- Sacrificial end stop for a robot's elbow: it absorbs one runaway, then is replaced.
- Datum: elbow axis and the flat underside of the outer arm; x runs outward along that arm.
- It bears on a cast aluminium lug, x = 87 to 107, y = ±12, standing 8 mm down from the underside. Beyond the lug that face is free.
- A hardened Ø20 pin travels on a radius of 97 mm, its end 1 mm below the underside. Contact must come with its centre 26.5° from the lug's middle, on either side.
- Energy 110 J. The pin must stop within 5.7°, or 9.6 mm, before other parts collide. Keep the force within 20 kN.
- The inner arm passes 10 mm below the underside.
- A fitter must change it with both arms in place.
- 400 a year, plus spares.

Stopping 110 J in about 7.5 mm means 110 / 0.0075 = 14.7 kN on average, so the block has to yield at a known, low force. Soft 1050-H14 does that, and 8 mm plate leaves 2 mm over the inner arm.

The block is an arc from 87 to 107 mm radius, as wide as the pin. A 6 mm cell on each side leaves 14 x 8 = 112 mm², which begins to fold at roughly 12 kN; the full 160 mm² would hold out to about 17. The crush is still to be tested.

A slot 24.3 mm wide straddles the lug, which takes the push. The slot opens toward the axis, so a crushed block draws off outward. Two countersunk M4 screws beyond the lug hold it up and keep it from sliding off, and their heads lie flush. The block's end face lies at 20.6°, so of a 20 kN push 7 kN points outward. Friction on the lug, at 0.3, holds 18.7 x 0.3 = 5.6 kN of that. The other 1.4 kN goes to the screws through the 2.85 x 8 mm strip beside the lug, at about 61 MPa, which strip and screws stand. The crush test must also show that the block stays on the lug. The outline is laser-cut; cells and screw holes are drilled.

The part in CadQuery (millimetres):

```python
"""Elbow crush block. The origin is on the elbow axis, at the outer arm's underside; z runs down from there."""

from math import asin, cos, degrees, radians, sin
import cadquery as cq

CLEAR = {3: 3.4, 4: 4.5, 5: 5.5, 6: 6.6, 8: 9, 12: 14}
ELBOW_RANGE = 152.5
STRIKER_D = 20
BLOCK_PLAY = 0.3
ELBOW_STOP = dict(meets=ELBOW_RANGE + 1, r=97, inner=87, outer=107, t=8, lug=24, cell=6, cells=(14,))
BLOCK_R = 1.5
EAR = (124, 30)
EAR_SCREWS = (115, 13)
SUNK_HEAD = 2.24  # of a countersunk screw, in diameters


def spokes(d, angles, at=(0, 0)):
    return [(at[0] + d / 2 * cos(radians(a)), at[1] + d / 2 * sin(radians(a))) for a in angles]


def cells(stop):
    return spokes(2 * stop["r"], [side * angle for side in (-1, 1) for angle in stop["cells"]])


def arc_block(stop):
    """The arc of a crush block about its joint, with its cells; its middle is on +x."""
    span = 180 - stop["meets"] - degrees(asin(STRIKER_D / 2 / stop["r"]))
    inner = spokes(2 * stop["inner"], (-span, 0, span))
    outer = spokes(2 * stop["outer"], (span, 0, -span))
    return (
        cq.Workplane("XY")
        .moveTo(*inner[0])
        .threePointArc(inner[1], inner[2])
        .lineTo(*outer[0])
        .threePointArc(outer[1], outer[2])
        .close()
        .extrude(stop["t"])
        .edges("|Z")
        .fillet(BLOCK_R)
        .cut(cq.Workplane("XY").pushPoints(cells(stop)).circle(stop["cell"] / 2).extrude(stop["t"]))
    )


EAR_HOLES = spokes(EAR_SCREWS[1], (-90, 90), (EAR_SCREWS[0], 0))

ear = (
    cq.Workplane("XY")
    .center((EAR[0] + ELBOW_STOP["r"]) / 2, 0)
    .rect(EAR[0] - ELBOW_STOP["r"], EAR[1])
    .extrude(ELBOW_STOP["t"])
    .edges("|Z")
    .fillet(4)
)

lug = (
    cq.Workplane("XY")
    .rect(2 * ELBOW_STOP["outer"] + BLOCK_PLAY, ELBOW_STOP["lug"] + BLOCK_PLAY)
    .extrude(ELBOW_STOP["t"])
    .edges("|Z")
    .fillet(BLOCK_R)
)

block = arc_block(ELBOW_STOP).union(ear).cut(lug)

result = (
    block.faces(">Z")
    .workplane(origin=(0, 0, ELBOW_STOP["t"]))
    .pushPoints(EAR_HOLES)
    .cskHole(CLEAR[4], SUNK_HEAD * 4, 90)
)
```
